A 90 mm pin holds the eye of each crusher cylinder in the frame. Beside the eye, on both sides, the pin needs support from the eye out to the frame's cheek. Design that support.

Datum: pin axis at the cylinder's centre plane; x outward, z up, y along the pin.
- The eye's bush reaches to y = ±52. The cheeks' inner faces are at y = ±143.
- The top plate's underside is at z = 109.
- A cross web, 174 mm high, hangs from it with its face at x = -87. A side wall ends below the web at z = -65.
- A bar 60 mm wide, centred on x = 0 under the top plate, joins the two supports over the eye.
- The screw heads on the cylinder's guard swing past 82 mm from the pin axis, below and outside.

The cylinder pushes with up to 1,316 kN. Every joint with these neighbours must be reachable while it is made. We use 240 a year.

If the two supports take the whole push, each gets 658 kN. I make each one a solid block, 90 mm along the pin, from y = 53 to the cheek. With 1 mm chamfers at both ends it bears 658 kN ÷ (90 × 88 mm) = 83 MPa, which S355 carries.

A round boss with ribs would leave seams in closed corners. The solid block lies flat against the cross web, the side wall's top and the top plate, so every seam is on the outside. Towards the cylinder it is rounded to 65 mm about the pin, 17 mm clear of the guard's screws. Above that it narrows through a 15 mm hollow to x = 30, flush with the bar over the eye.

It is flame cut from thick plate and rough bored. The 90 mm bore is finished in line with the cheeks after welding, as the welds would spoil it.

CAD program (FreeCAD, mm):

```python
"""Inner boss. A solid block that lies on the cross web and the top plate, so that all its seams are outside.

It is drawn about the pin's axis with x outward, y up and z along the pin; z = 0 is an end face of the block, not the cylinder's centre plane.
"""

import FreeCAD as App
import Part
from FreeCAD import Vector
from math import asin, atan2, cos, degrees, dist, radians, sin

ROD_PIN = (252, 1375)  # x and z of the right cylinder's upper pin
RING_Z = 1538  # underside of the outer race of the slewing ring, which lies on the top plate
LEAD_IN = 1
RACE_DROP = 22
PILOT_H = 3
TOP_T = 35
FRAME_TOP = RING_Z - RACE_DROP + PILOT_H
CHEEK_Y = 143
SHELF_Z = 835
SHELF_T = 40
CHEEK_Z = SHELF_Z + SHELF_T
CHEEK_H, ROD_PIN_Z = FRAME_TOP - TOP_T - CHEEK_Z, ROD_PIN[1] - CHEEK_Z
ROD_BOSS_D = 130
ROD_BOSS_Y = 53
ROD_BOSS_BLEND = 15
BRIDGE = (60, 20)
WEB_X, WEB_T, WEB_H = 140, 25, 174  # cross webs keep the rod pins from bending
PIN_D = 90
UP, DOWN = Vector(0, 0, 1), Vector(0, 0, -1)


def polar(radius, angle, centre=(0, 0)):
    return Vector(centre[0] + radius * cos(radians(angle)), centre[1] + radius * sin(radians(angle)), 0)


def outline(*nodes):
    """A face bounded by arcs and their tangents, anticlockwise. A node is a corner (x, y) or an arc's centre and radius (x, y, r); r is negative in a hollow."""
    nodes = [(n[0], n[1], n[2] if len(n) > 2 else 0) for n in nodes]
    pairs = list(zip(nodes, nodes[1:] + nodes[:1]))
    headings = [degrees(atan2(b[1] - a[1], b[0] - a[0]) - asin((b[2] - a[2]) / dist(a[:2], b[:2]))) for a, b in pairs]
    edges = []
    for (a, b), before, heading in zip(pairs, headings[-1:] + headings, headings):
        if a[2]:
            turn = (heading - before) % 360 if a[2] > 0 else -((before - heading) % 360)
            edges.append(Part.Arc(*(polar(a[2], before + turn * part - 90, a) for part in (0, 0.5, 1))).toShape())
        edges.append(Part.LineSegment(polar(a[2], heading - 90, a), polar(b[2], heading - 90, b)).toShape())
    return Part.Face(Part.Wire(edges))


INNER_BOSS_L = CHEEK_Y - ROD_BOSS_Y


def inner_boss_outline():
    inner, outer, top = WEB_X + WEB_T - ROD_PIN[0], BRIDGE[0] / 2, CHEEK_H - ROD_PIN_Z
    blend = (outer + ROD_BOSS_BLEND, ROD_BOSS_D / 2 + 2, -ROD_BOSS_BLEND)
    return outline((inner, top - WEB_H), (0, 0, ROD_BOSS_D / 2), blend, (outer, top), (inner, top))


block = inner_boss_outline().extrude(Vector(0, 0, INNER_BOSS_L))
block = block.cut(Part.makeCylinder(PIN_D / 2, INNER_BOSS_L))
sink = PIN_D / 2 + LEAD_IN
for z, way in ((0, UP), (INNER_BOSS_L, DOWN)):
    block = block.cut(Part.makeCone(sink, 0, sink, Vector(0, 0, z), way))

result = block.removeSplitter()
Part.show(result)
```
